- Forms the lower half of a clamp that holds a drone's rotor arm to its frame plate. Each arm has two such clamps, 56 mm apart.
- Arm: carbon tube, 28 mm outside, lying level. Its axis is 19 mm above the plate's top face.
- Plate: 2 mm thick, with 4.5 mm clearance holes 18.5 mm to each side of the tube's axis.
- Upper clamp half: has clearance holes on the same two lines and must be pulled down onto the tube.
- At the inner clamp the tube has a 3.1 mm hole in its underside, to fix its angle and its place lengthwise.
- Load: 45 N of thrust, 320 mm beyond the outer clamp. This presses 257 N down on the inner saddle and pulls up with 302 N at the outer one.
- Outdoors, −20 to 45 °C, with rotor vibration at 48 Hz.
- 400 a year.

The saddle must seat the tube, join the plate and take the clamp screws, all within a short length of arm. I mill it from 6061-T6 bar, 46 mm wide and 8 mm along the tube. The 257 N then press on 28 × 8 mm, only 1.1 MPa on the carbon. The two clamp screws, tightened to 0.8 N m each, add about 2 kN, or 9 MPa. The sum of 10 MPa is still far below the 100 MPa and more that the laminate bears across its fibres.

Its top face stops 0.3 mm below the tube's axis. With the same on the upper half, a 0.6 mm gap remains, so the screws squeeze the tube before the halves meet.

One M4 thread runs right through at each side, 18.5 mm out. The clamp screw enters from above and the plate screw from below, so the saddle stays on the plate when the arm is removed. Each hole has 2.5 mm of metal toward the tube and toward the end, and 2 mm along the arm.

Under the tube 5 mm remains. A reamed 3 mm hole there holds a dowel that enters the tube. Every saddle has this hole, though only the inner ones need it, so there is one part to make.

The model, in FreeCAD:

```python
"""Clamp saddle. The tube's axis is the z axis; +y points down to the frame plate, whose top face is at y = 19. With saddle = False the code draws the upper clamp half, with two threads for a plate on top of it."""

import FreeCAD as App
import Part
from FreeCAD import Vector

CLEAR = {2: 2.4, 3: 3.4, 4: 4.5}             # clearance holes
CLAMP_W, CLAMP_H, CLAMP_T, CLAMP_GAP, CLAMP_BOLT = 46, 19, 8, 0.6, 18.5
CAP_SCREW = 9.5
DOWEL_D = 3
TUBE_D = 28
TO_Y = Vector(0, 1, 0)


def bore(shape, d, y0, y1, at=(0,)):
    return shape.cut([Part.makeCylinder(d / 2, y1 - y0, Vector(x, y0, 0), TO_Y) for x in at])


saddle = True

half = Part.makeBox(CLAMP_W, CLAMP_H - CLAMP_GAP / 2, CLAMP_T,
                    Vector(-CLAMP_W / 2, CLAMP_GAP / 2, -CLAMP_T / 2))
half = half.cut(Part.makeCylinder(TUBE_D / 2, CLAMP_T + 2, Vector(0, 0, -CLAMP_T / 2 - 1)))
# the edges along z are the only ones centred on z = 0
half = half.makeFillet(0.8, [e for e in half.Edges if abs(e.CenterOfMass.z) < 1e-4])

half = bore(half, 4 if saddle else CLEAR[4], 0, CLAMP_H, [-CLAMP_BOLT, CLAMP_BOLT])
if saddle:
    half = bore(half, DOWEL_D, 0, CLAMP_H)
else:
    half = bore(half, 4, 0, CLAMP_H, [-CAP_SCREW, CAP_SCREW])

result = half
Part.show(result)
```
